A field lens hangs under the bottom lid of a laser scan head. The lid has only a plain opening, so a separate part must hold the lens.

- Lens: M79 x 1 outside thread, 9 mm long, 0.43 kg, screwed in from below. It must hang square to the lid.
- Lid: 10 mm thick, with a 76 mm opening on the lens axis. Four countersunk M3 x 16 screws come down through it on an 87 mm circle.
- Two lamps, 10 mm in diameter, stand below the lid with their centres 52.6 mm from the lens axis.
- Later attachments may add 15 kg at the lens.
- Stray laser light at 1,080 nm must not be reflected more than necessary.
- 60 a year.

A thread, a bore and two parallel faces about one axis make this a turned part. I start from 6061 aluminium tube, so little metal has to be bored out. Facing and threading are done on the lathe, which keeps the lens square to the lid.

The lamps leave a radius of 47.6 mm. The ring's is 47 mm, so its wall is 7.5 mm outside the M79 thread. The M3 holes fit in that wall with 2.5 mm of metal inside and 2 mm outside.

The ring is 12 mm high. That takes the lens's whole 9 mm thread, and the screws' 6 mm of engagement from the other side. Their threads are blind, 7 mm deep, so no chips or screw ends come out beside the lens.

With the attachment hanging still, the ring carries 15.4 × 9.81 = 151 N, or 38 N for each screw, which is little for an M3. The ring is anodised black to keep down stray reflections. The usual organic dye won't do: it looks black, but reflects much of the light at 1,080 nm. The drawing must ask for an inorganic black, coloured electrolytically, that absorbs at 1,080 nm.

The part in CadQuery (millimetres):

```python
"""Lens ring."""

import math
import cadquery as cq

PITCH = {3: 0.5, 4: 0.7, 5: 0.8, 6: 1, 8: 1.25, 10: 1.5, 12: 1.5, 16: 2}  # M12 x 1.5 is a fine thread
LENS_THREAD = 79
LENS_RING = (94, 12)
LENS_RING_PCD = 87


def polar(r, degrees):
    return r * math.cos(math.radians(degrees)), r * math.sin(math.radians(degrees))


def tap(body, spots, d, depth):
    """A blind thread, drilled three pitches deeper."""
    return (
        body.faces(">Z")
        .workplane(origin=(0, 0, 0))
        .pushPoints(spots)
        .hole(d, depth)
        .pushPoints(spots)
        .hole(d - PITCH[d], depth + 3 * PITCH[d])
    )


RING_SCREWS = [polar(LENS_RING_PCD / 2, a) for a in (45, 135, 225, 315)]

d, h = LENS_RING
part = cq.Workplane("XY").circle(d / 2).circle(LENS_THREAD / 2).extrude(h)
part = tap(part, RING_SCREWS, 3, 7)

result = part
```
